When the battery of a small quadcopter is home, its rear end closes the craft's tail. This part tops the battery case and forms that end. Datum: craft's centre on the floor, y to the nose, z up, in mm.

- Tray below: rim at z 18.5, 19.6 wide, y −33.5 to 15, walls 1.1. The joint is permanent; the rim carries an energy director, which melts flat in welding.
- Cell in the tray: 17 wide, y −20.8 to 9.2, top at z 17.8. It needs the 0.7 above it for its tape and to swell.
- The tray's front wall is notched for a plug 4.8 wide whose top is at z 16.2; the gap above it must be closed.
- The tray's latch tongue, 5.8 wide, top at z 10.8, passes out under the tail. It must rise freely there by 1.5, but not be overbent.
- Deck skids above the case: z 19.7.
- Hull and deck end at about y −32, half width 11.2. The canopy's edge is at z 21.9, with a notch 9 wide for a finger hold.
- Pulling the plug free takes up to 15 N.
- 200,000 a year.

The user pulls against as much as 15 N at a smooth tail, so the hold comes first. I raise a grip 8.4 mm wide into the canopy's notch, up to z 22.6, and let it stand 0.6 mm proud of the tail. It is hollowed from below, which brings its sides, front and top to about 1 mm; the rear wall stays 2 mm thick and may show a slight sink mark.

Lid and cap are one ABS moulding, so the pull does not cross a joint between them. The plate is 1 mm thick and passes 0.2 mm under the deck's skids. The cap spreads to 22.6 mm wide to cover the hull's open end, and stops at z 21.6, clear of the canopy.

A notch under the cap lets the latch tongue rise 1.6 mm; its upper edge then stops the tongue.

Four lips, 1 mm deep, drop inside the tray's walls with 0.1 mm to spare and locate the lid for ultrasonic welding. A short tab at the front closes the gap above the plug.

The part in CadQuery (millimetres):

```python
"""Battery lid."""

import cadquery as cq

WALL, THIN = 1.0, 0.9  # walls; ribs and lips
DRAFT, RIB_DRAFT = 1.0, 0.6
GAP = 0.1
DECK_TOP = 21.8
TAIL_Y = -35.5
HULL_TAIL = -32
CASE_LOW = 9.7
CASE_SEAM = 18.5
CASE_HALF = 9.8
CASE_NOSE = 15
CASE_WALL = 1.1
CASE_TAIL, CASE_CORNER, CASE_PLAY = TAIL_Y + 2, 0.8, 0.2  # the play above the welded lid
CAP_PLAN = [(9.2, TAIL_Y), (9.5, -35.2), (10.0, -35.4), (11.0, -34.6), (10.9, -34.1), (11.3, -33.7), (11.3, HULL_TAIL - GAP)]
GRIP_HALF, GRIP_PROUD, GRIP_Z = 4.2, 0.6, (17.5, 22.6)
TONGUE_HALF = 2.9
CELL_SIZE, CELL_Y = (17, 30, 7), -20.8  # 701730 pouch, with 0.7 for its tape and to swell
PLUG_Z = 14.5
PLUG_SIZE = (4.8, 6.8, 3.4)
CASE_TOP = CASE_SEAM + WALL


def both_sides(points):
    """A closed outline from its right half."""
    return [*points, *((-x, y) for x, y in reversed(points) if x)]


def rise(points, z0, z1, draft=0.0):
    """An outline drawn at z0 and carried up or down to z1, narrowing by the draft."""
    prism = cq.Workplane("XY").polyline(points).close().extrude(abs(z1 - z0), taper=draft)
    if z1 < z0:
        prism = prism.mirror("XY")
    return prism.translate((0, 0, z0))


def rib(x0, x1, y0, y1, z0, z1, draft=0.0):
    return rise([(x0, y0), (x1, y0), (x1, y1), (x0, y1)], z0, z1, draft)


def across(points, half):
    """A (y, z) outline carried from x = -half to half."""
    return cq.Workplane("YZ").polyline(points).close().extrude(half, both=True)


def case_plan(tail):
    return both_sides([(CASE_HALF, tail), (CASE_HALF, CASE_NOSE - CASE_CORNER), (CASE_HALF - CASE_CORNER, CASE_NOSE)])


def grip_pocket():
    return rib(-GRIP_HALF + THIN, GRIP_HALF - THIN, TAIL_Y + 1.4, HULL_TAIL - 1.1, CASE_SEAM - 1, GRIP_Z[1] - WALL, DRAFT)


cap_top, inner = DECK_TOP - CASE_PLAY, CASE_HALF - CASE_WALL - GAP
hollow = both_sides([(CASE_HALF - 0.7, TAIL_Y + 1.25), (CASE_HALF + 0.15, CASE_TAIL), (CASE_HALF + 0.15, HULL_TAIL + 1)])
grip = [
    (TAIL_Y + 0.5, CASE_TOP),
    (TAIL_Y + 0.5, cap_top),
    (TAIL_Y - GRIP_PROUD, cap_top),
    (TAIL_Y + 0.6, GRIP_Z[1]),
    (HULL_TAIL - GAP, GRIP_Z[1]),
    (HULL_TAIL, CASE_TOP),
]
lid = (
    rise(both_sides(CAP_PLAN), cap_top, CASE_LOW, RIB_DRAFT)
    .union(rib(-GRIP_HALF, GRIP_HALF, TAIL_Y - GRIP_PROUD, TAIL_Y + 0.5, cap_top, GRIP_Z[0], DRAFT))
    .cut(rise(hollow, CASE_LOW, CASE_SEAM, RIB_DRAFT))
    .cut(rise(hollow, cap_top, CASE_TOP, RIB_DRAFT))
    .union(rise(case_plan(HULL_TAIL - 1), CASE_SEAM, CASE_TOP))
    .union(across(grip, GRIP_HALF))
    .cut(grip_pocket())
    .cut(rib(-TONGUE_HALF - 0.2, TONGUE_HALF + 0.2, TAIL_Y - 1, CASE_TAIL, CASE_LOW, CASE_LOW + 2.7))  # its top stops the tongue before it is overbent
)
# lips that locate the lid for welding
for y0, y1 in ((HULL_TAIL + 0.1, CELL_Y - 2), (CELL_Y + CELL_SIZE[1] + 1, CASE_NOSE - CASE_WALL - 0.6)):
    lip = rib(inner - THIN, inner, y0, y1, CASE_SEAM, CASE_SEAM - 1, 3 * DRAFT)
    lid = lid.union(lip).union(lip.mirror("YZ"))
lid = lid.union(rib(-PLUG_SIZE[0] / 2, PLUG_SIZE[0] / 2, CASE_NOSE - WALL, CASE_NOSE, CASE_SEAM, PLUG_Z + PLUG_SIZE[2] / 2))

result = lid
```
